Design the roof of a drone's motor pod, 1,200 a year. It keeps spray and dust out. Axes from the arm's centre under the rotor: s outward, t across, h up.

- Tub below: its rim is at h = 33, with corners at (80, ±42), (52, ±80), (−40, ±80), (−92, ±54) and (−137, ±52). Its inboard end wall has a slot, open at the top, round the 60 mm arm: 62.6 mm wide at the rim and 62.2 mm at h = 13.
- Motor saddle: at h = 33 it fills s ±32, t ±63. Its ledges at h = 30 have screw holes at (±22, ±67.5), used from below.
- Motor: its fixed underside is at h = 43, 157 mm across.
- Speed controller: 49 × 102 mm, centred near s = −112, with its underside at h = 34.5. Two feet, 39 × 8 mm at t = ±36, reach down to a bracket at h = 33. Plugs of 21 × 10 mm and 21 × 9 mm hang at t = −35.5 and t = 35.
- The motor's lead plug must pass down near s = −53, t = 35.

At 1,200 a year a mould pays, and glass-filled PA6 stays stiff with a 1.5 mm wall beside a warm motor.

The plan follows the tub's rim. Under the motor the roof rises with sloping sides to h = 42, which leaves 1 mm to the motor and sheds water. Inboard it stays a flat plate, so that the controller can sit on it.

The controller's feet go through openings with 0.3 mm of play and stand on the metal bracket. Its screws therefore clamp metal, not plastic. The plugs hang under the middle of the feet, so the same two openings are widened there to pass them.

The opening for the saddle leaves about 2.5 mm along the arm at the roof's height, as the saddle's ends lean in by 10°, and 0.6 mm across. A notch 11 mm wide runs out of it, so the motor's plug can go down after the cowl is on.

Four drafted bosses stand on the saddle's ledges and take thread-forming screws from below, out of the rain. A tongue at the inboard end drops into the tub's slot and closes it round the top of the arm.

The roof alone does not keep spray and dust out. Once the plug is through, the notch stays open over 31 × 11 mm but for the leads, and the motor 1 mm above does not seal it. The gap round the saddle is open too. The tongue leaves 0.6 mm to the arm and 0.7 mm to each side of the slot, and below its ends, at h = 13, up to 4 mm is open on each side of the arm. Each pod therefore gets four seals: a bead of silicone round the saddle, from one edge of the notch to the other and kept below its top, before the motor goes on; a slit block of closed-cell EPDM foam, 36 × 13 × 10 mm, pressed into the notch round the leads from below; a strip of soft foam 5 mm thick on each flank of the arm, pressed into the slot from outside once the tub is on, from h = 5 to 13; and over the strips a bead of silicone, all round the arm and up both sides of the tongue, which is cut when the tub comes off and laid anew when it is back on. From the notch's end to the saddle the block fills about 34 × 11 mm, so it is squeezed by 2 mm each way. The strips are 1 mm thicker than the widest gap beside the arm, and back the bead where it has most to bridge. None of these gaps then stays open.

The model, in build123d:

```python
"""Pod cowl."""

import math
from build123d import *

TUBE_D = 60
POD_PLAN = [(80, -42), (80, 42), (52, 80), (-40, 80), (-92, 54), (-137, 52), (-137, -52), (-92, -54), (-40, -80), (52, -80)]
POD_SEAM = 33
POD_TOP = 42
POD_WALL = 1.5
COWL_SCREW = (22, 67.5)
ESC_SCREW = (16, 36)
ESC_S = -112
ARM_PLUG, MOTOR_PLUG = (21, 10, 0), (21, 9, 11)  # they hang under the controller, one each side of the tube, where a hand reaches them with the tub off: length, width, lower end
SUPPLY_T = -35.5
PHASE_S = -53
PHASE_T = 35
SADDLE_L = 76
SADDLE_WING = (28, 30)
SADDLE_BEVEL = 10
SIDES = (-1, 1)


def tan(angle): return math.tan(math.radians(angle))


def four(x, y): return [(i * x, j * y) for i in SIDES for j in SIDES]


def xy(z): return Plane.XY.offset(z)


def yz(x): return Plane.YZ.offset(x)


def box(x0, x1, y0, y1): return [(x0, y0), (x1, y0), (x1, y1), (x0, y1)]


def disc(d, plane=Plane.XY, at=(0, 0)): return plane * Pos(*at) * Face(Wire.make_circle(d / 2))


def anticlockwise(points): return points if sum(p[0] * q[1] - q[0] * p[1] for p, q in zip(points, points[1:] + points[:1])) > 0 else points[::-1]


def outline(points, plane=Plane.XY, r=0):
    """A sketch through the points, its corners rounded by r or by a point's own third number."""
    points, corners = anticlockwise(list(points)), []
    for before, p, after in zip(points[-1:] + points[:-1], points, points[1:] + points[:1]):
        at, radius = Vector(p[:2]), p[2] if len(p) > 2 else r
        a, b = (Vector(before[:2]) - at).normalized(), (Vector(after[:2]) - at).normalized()
        half = math.acos(max(-1, min(1, a.dot(b)))) / 2
        if radius <= 0 or half > 1.569:
            corners.append([at])
        else:
            reach = radius / math.tan(half)
            corners.append([at + a * reach, at + (a + b).normalized() * (radius / math.sin(half) - radius), at + b * reach])
    edges = []
    for corner, following in zip(corners, corners[1:] + corners[:1]):
        edges += [Edge.make_three_point_arc(*corner)] if len(corner) == 3 else []
        edges += [Edge.make_line(corner[-1], following[0])] if (corner[-1] - following[0]).length > 1e-5 else []
    return plane * Face(Wire(edges))


def inset(points, by):
    """The polygon with its sides moved inward, each by the same or by its own amount."""
    points, moved = anticlockwise(list(points)), []
    amounts = by if isinstance(by, list) else [by] * len(points)
    for k, p in enumerate(points):
        a, b = (Vector(p[:2]) - Vector(points[k - 1][:2])).normalized(), (Vector(points[(k + 1) % len(points)][:2]) - Vector(p[:2])).normalized()
        turn = a.cross(b).Z
        shift = (b * amounts[k - 1] - a * amounts[k]) / turn if abs(turn) > 1e-9 else Vector(-a.Y, a.X) * amounts[k]
        moved.append((p[0] + shift.X, p[1] + shift.Y))
    return moved


def tiers(points, levels, plane=Plane.XY, r=0):
    """Sketches for a drafted loft: the polygon at each (height, inset)."""
    return [outline(inset(points, by), plane.offset(z), r and r - by) for z, by in levels]


def post(at, z0, z1, d0, d1, plane=Plane.XY):
    """The two ends of a drafted boss or core pin."""
    return [disc(d0, plane.offset(z0), at), disc(d1, plane.offset(z1), at)]


def saddle_end(h): return SADDLE_L / 2 - h * tan(SADDLE_BEVEL)


ESC_PLUGS = ((ARM_PLUG, SUPPLY_T), (MOTOR_PLUG, PHASE_T))


def plug_windows(plane):
    """The controller's two sockets pass here."""
    return [outline(inset(box(ESC_S - length / 2, ESC_S + length / 2, t - width / 2, t + width / 2), -0.4), plane, 2) for (length, width, _), t in ESC_PLUGS]


POD_NOTCH = TUBE_D + 1.2
POD_OCTAGON = [*POD_PLAN[:4], (-86, 57), (-86, -57), *POD_PLAN[-2:]]


def cowl_form():
    with BuildPart() as form:
        loft(tiers(POD_PLAN, [(POD_SEAM, 0), (POD_SEAM + POD_WALL, 0.1)]), ruled=True)
        loft(tiers(POD_OCTAGON, [(POD_SEAM + POD_WALL, 0.3), (POD_TOP, 8)]), ruled=True)
    return form.part


ESC_FEET = (19.5, 4)

with BuildPart() as cowl:
    add(cowl_form())
    loft(tiers(POD_OCTAGON, [(POD_SEAM, POD_WALL), (POD_TOP - POD_WALL, 8.9)]), ruled=True, mode=Mode.SUBTRACT)
    for at in four(*COWL_SCREW):
        loft(post(at, SADDLE_WING[1], POD_TOP - 1, 6.4, 6.8))
        extrude(disc(2.4, xy(SADDLE_WING[1]), at), 9, mode=Mode.SUBTRACT)
    loft(tiers(box(-136.6, -134.4, -POD_NOTCH / 2, POD_NOTCH / 2), [(13, 0.3), (POD_SEAM, 0)]), ruled=True)  # tongue that closes the tub's notch
    extrude(disc(POD_NOTCH, yz(-140)), 10, mode=Mode.SUBTRACT)
    extrude(outline(box(-saddle_end(POD_SEAM) - 1, saddle_end(POD_SEAM) + 1, -63.6, 63.6), xy(POD_SEAM), 0.5), 12, mode=Mode.SUBTRACT)
    extrude(outline(box(PHASE_S - MOTOR_PLUG[0] / 2 - 1, 0, PHASE_T - 5.5, PHASE_T + 5.5), xy(POD_SEAM), 2), 12, mode=Mode.SUBTRACT)  # the motor's plug goes down through this notch, which a slit foam block then fills round the leads
    extrude(plug_windows(xy(POD_SEAM)), 5, mode=Mode.SUBTRACT)
    extrude([outline(box(ESC_S - ESC_FEET[0] - 0.3, ESC_S + ESC_FEET[0] + 0.3, t - ESC_FEET[1] - 0.3, t + ESC_FEET[1] + 0.3), xy(POD_SEAM), 2) for t in (-ESC_SCREW[1], ESC_SCREW[1])], 5, mode=Mode.SUBTRACT)

result = cowl.part
```
